- Hides tank, pump and supply of a mist stand. Staff lift it off by hand at every refill. Datum: pole axis at the cover's underside, +x forward.
- Stands on four rests, 18 mm across, at (19.5, ±63.5) and (266.8, ±32.4). Each has an 8 mm pin, 30 high, to locate the cover.
- Pole: 42 mm, on the axis, taller than the cover. The cover goes up, then forward, clear of it.
- A housing behind, 82 mm wide and 62 high, reaches forward to x = 23.
- Inside: a can 180 x 120 mm centred at x = 160, shoulder at z = 247; cap to z = 281; hoses to z = 370 near the centre.
- Outside: within x = 0 to 300, y = ±85 and z = 450.
- Light, with a hold for each hand; splashed with water.
- 300 a year, and costly tooling can't be recovered.

This is a large hollow piece with hollows in its sides, at a small number. An injection mould would be deep and need moving cores. Rotomoulding in HDPE takes a simple tool in two halves that part sideways, and so releases the hand holds. The walls are 3 mm.

It is moulded shut and then routed. The floor's opening leaves a ledge 10 mm wide, which sits on the rests, and the pins guide its edge with 0.5 mm of play. A slot 46 mm wide runs up the whole rear for the pole, with a notch in the top. Another, 88 wide and 68 high, clears the housing.

The sides are upright at ±78 to z = 259, past the can's shoulder, then taper to a small top at 418 above the hoses. Each hold is 110 x 67 mm and 10 deep. That leaves 78 - 10 - 3 - 60 = 5 mm to the can.

The model, in FreeCAD:

```python
"""Lower cover."""

from math import cos, radians, sqrt, tan
import FreeCAD as App
import Part
from FreeCAD import Vector

COVER_SHOULDER = 259
COVER_H = 418
COVER_REAR, COVER_HALF, COVER_CREASE, COVER_NOSE = 5, 78, 225, 290
COVER_TOP_HALF, COVER_TOP_CREASE, COVER_TOP_NOSE = 35, 91, 100
COVER_WALL = 3
COVER_R = 6
COVER_LEDGE = 10
GRIP_X, GRIP_Z, GRIP_L, GRIP_H, GRIP_DEPTH = 125, 167, 110, 67, 10
POLE_SLOT_W = 46
FOOT_SLOT_W, FOOT_SLOT_H = 88, 68
REST_PIN_D = 8
REST_PLAY = 0.5
X = Vector(1, 0, 0)
Z = Vector(0, 0, 1)


def bow_radius(half, bow):
    return (half**2 + bow**2) / (2 * bow)


def d_plan(z, rear, half, crease, nose, inset=0, lean=0):
    """A level section with flat sides and a round nose, drawn in by inset; lean is the nose's, in degrees."""
    r = bow_radius(half, nose - crease)
    centre, r, half, rear = nose - r, r - inset / cos(radians(lean)), half - inset, rear + inset
    crease = centre + sqrt(r**2 - half**2)
    left, right = Vector(crease, half, 0), Vector(crease, -half, 0)
    corner = Vector(rear, -half, 0)
    side = Part.makeLine(corner, right)
    bow = Part.Arc(right, Vector(centre + r, 0, 0), left).toShape()
    back = Part.makePolygon([left, Vector(rear, half, 0), corner])
    return Part.Wire([side, bow] + back.Edges).translated(Vector(0, 0, z))


def between(*sections):
    body = Part.makeLoft(list(sections), True, True)
    unify = Part.ShapeUpgrade.UnifySameDomain(body, True, True, True)  # the rear is one flat face
    unify.allowInternalEdges(False)
    unify.build()
    return unify.shape()


def grip_outline(y, r):
    """The outline of a grip recess at y; its corners, of radius r, keep their centres at every depth."""
    dx, dz = GRIP_L / 2 - COVER_R - 2, GRIP_H / 2 - COVER_R - 2
    arcs = []
    for a, b in ((X, Z), (Z, -X), (-X, -Z), (-Z, X)):
        out = a + b
        centre = Vector(GRIP_X + out.x * dx, y, GRIP_Z + out.z * dz)
        arcs.append(Part.Arc(centre + a * r, centre + out * (r / sqrt(2)), centre + b * r))
    edges = []
    for arc, following in zip(arcs, arcs[1:] + arcs[:1]):
        edges += [arc.toShape(), Part.makeLine(arc.EndPoint, following.StartPoint)]
    return Part.Wire(edges)


def cover_body(inset=0):
    """The lower cover as a solid; with an inset, the room in it."""
    skirt = (COVER_REAR, COVER_HALF, COVER_CREASE, COVER_NOSE)
    fall = inset / (COVER_H - COVER_SHOULDER)  # how far down the taper the room's ceiling lies
    top = [a + fall * (b - a) for a, b in zip((COVER_REAR, COVER_TOP_HALF, COVER_TOP_CREASE, COVER_TOP_NOSE), skirt)]
    body = between(
        d_plan(inset, *skirt, inset),
        d_plan(COVER_SHOULDER - inset / 3, *skirt, inset),
        d_plan(COVER_H - inset, *top, inset, lean=50),
    )
    body = body.makeFillet(COVER_R - inset, body.Edges)
    depth = GRIP_DEPTH + 1 + inset
    corner = COVER_R + 2 + inset
    for side in (-1, 1):  # grip recesses, which also carry the labels
        mouth = grip_outline(side * (COVER_HALF + 1), corner)
        floor = grip_outline(side * (COVER_HALF + 1 - depth), corner - depth * tan(radians(12)))
        body = body.cut(Part.makeLoft([mouth, floor], True, True))
    floors = [
        e for e in body.Edges
        if abs(abs(e.CenterOfMass.y) - COVER_HALF + GRIP_DEPTH + inset) < 0.01 and abs(e.CenterOfMass.z - GRIP_Z) < GRIP_H
    ]
    return body.makeFillet(COVER_WALL / 2 + inset, floors)


def cover_opening():
    """The opening in the cover's floor; the ledge that is left stands on the rests."""
    corner = COVER_LEDGE + REST_PIN_D / 2 + REST_PLAY
    plan = d_plan(-2 * COVER_WALL, COVER_REAR, COVER_HALF, COVER_CREASE, COVER_NOSE, COVER_LEDGE)
    opening = Part.Face(plan).extrude(Vector(0, 0, 4 * COVER_WALL))
    creases = [e for e in opening.Edges if abs(e.CenterOfMass.z) < 0.01 and e.CenterOfMass.x > COVER_CREASE / 2]
    opening = opening.makeFillet(2 * corner - COVER_LEDGE, creases)
    rears = [e for e in opening.Edges if abs(e.CenterOfMass.z) < 0.01 and e.CenterOfMass.x < COVER_REAR + COVER_LEDGE + 0.1]
    return opening.makeFillet(corner - COVER_LEDGE, rears)


cover = cover_body()
cover = cover.cut(cover_body(COVER_WALL))
cover = cover.cut(cover_opening())

# room for the foot housing
foot_depth = COVER_REAR + COVER_LEDGE + 1
foot = Part.makeBox(foot_depth, FOOT_SLOT_W, 2 * FOOT_SLOT_H, Vector(0, -FOOT_SLOT_W / 2, -FOOT_SLOT_H))
foot = foot.makeFillet(COVER_R + 1, [e for e in foot.Edges if abs(e.CenterOfMass.x - foot_depth / 2) < 0.01])
cover = cover.cut(foot)

# the pole fills this slot and the notch in the top
slot = Part.makeBox(2 * (COVER_REAR + COVER_R), POLE_SLOT_W, 2 * COVER_H, Vector(-COVER_REAR - COVER_R, -POLE_SLOT_W / 2, 0))
cover = cover.cut(slot)
notch = Part.makeCylinder(POLE_SLOT_W / 2, 2 * COVER_R, Vector(0, 0, COVER_H - COVER_R))
notch.rotate(Vector(0, 0, 0), Z, 180)  # the seam lies in the slot
cover = cover.cut(notch)

result = cover
Part.show(result)
```
